- Carries the bell and propeller of a small motor that hangs under an aircraft's arm.
- Datum: lower face of the lower bearing, z up, mm.
- Bearings: bore 1.5, at z 0 to 1.2 and 5.2 to 6.4. Inner rings are 2.75 outside; the rotor slides out for service.
- Above them: a shim 0.2 thick, then an E-clip 0.3 thick for a 1.2 groove, with 0.05 end play.
- Bell cap: aluminium, bore 2.00, from z −2.2 to −0.3, pressed on from below.
- Propeller: polycarbonate hub, bore 1.49, from z −7.0 to −2.2, pressed on from below and changed by the user.
- Loads: 7.3 mN m peak torque; 1.1 N thrust upward.
- 48,000 rpm, dry; 80,000 a year.

Everything that turns hangs on this pin, so its seats are ground after hardening. Stainless 420 hardens and needs no coating.

A shoulder 2.6 across and 0.3 thick sits between cap and bearing. Thrust goes through it into the inner ring only, since it is smaller than that ring. The stock's own skin forms it, so it costs no cut.

Below it, a seat of 2.02 holds the cap 0.02 tight, behind a short cone that leads it in. The propeller's seat is ground to 1.500 to 1.504. At the tight end the hub stretches by 0.014 / 1.49 = 0.9%, about as much as polycarbonate should bear for long. At the loose end I estimate 8 mN m of grip when hot, so there is little to spare.

The clip's groove is 0.4 wide, and its upper edge lies at z 6.95: bearing, shim, play and clip added up.

CAD program (CadQuery, mm):

```python
"""Motor shaft, z up. The lower face of the lower bearing, z 0 in the brief, lies at z = 24.8 (TUBE_Z0) here."""

import cadquery as cq

ARCH_Z = 31.2
PAD_Z0 = ARCH_Z
HUB_Z1 = 22.6
TUBE_Z0 = 24.8
TIGHT = 0.02
CAP_TOP = 24.5
CAP_BORE = 2
SHAFT_D, SHAFT_Z0, SHAFT_Z1, SHAFT_CHAMFER = 1.5, 18.2, 32.5, 0.15
SEAT_D, SEAT_Z0 = CAP_BORE + TIGHT, HUB_Z1 + 0.3  # the cap's seat, behind a lead-in
SHOULDER_D = 2.6  # the cap is pressed against it, and it bears on the lower bearing's inner ring
SHIM_T = 0.2
END_PLAY = 0.05
CLIP_T = 0.3
GROOVE_D = 1.2
GROOVE_W = 0.4
GROOVE_TOP = PAD_Z0 + SHIM_T + END_PLAY + CLIP_T

shaft = (
    cq.Workplane("XZ")
    .polyline(
        [
            (0, SHAFT_Z0),
            (SHAFT_D / 2 - SHAFT_CHAMFER, SHAFT_Z0),
            (SHAFT_D / 2, SHAFT_Z0 + SHAFT_CHAMFER),
            (SHAFT_D / 2, HUB_Z1),
            (SEAT_D / 2, SEAT_Z0),
            (SEAT_D / 2, CAP_TOP),
            (SHOULDER_D / 2, CAP_TOP),
            (SHOULDER_D / 2, TUBE_Z0),
            (SHAFT_D / 2, TUBE_Z0),
            (SHAFT_D / 2, GROOVE_TOP - GROOVE_W),
            (GROOVE_D / 2, GROOVE_TOP - GROOVE_W),
            (GROOVE_D / 2, GROOVE_TOP),
            (SHAFT_D / 2, GROOVE_TOP),
            (SHAFT_D / 2, SHAFT_Z1 - SHAFT_CHAMFER),
            (SHAFT_D / 2 - SHAFT_CHAMFER, SHAFT_Z1),
            (0, SHAFT_Z1),
        ]
    )
    .close()
    .revolve(360, (0, 0, 0), (0, 1, 0))
)

result = shaft
```
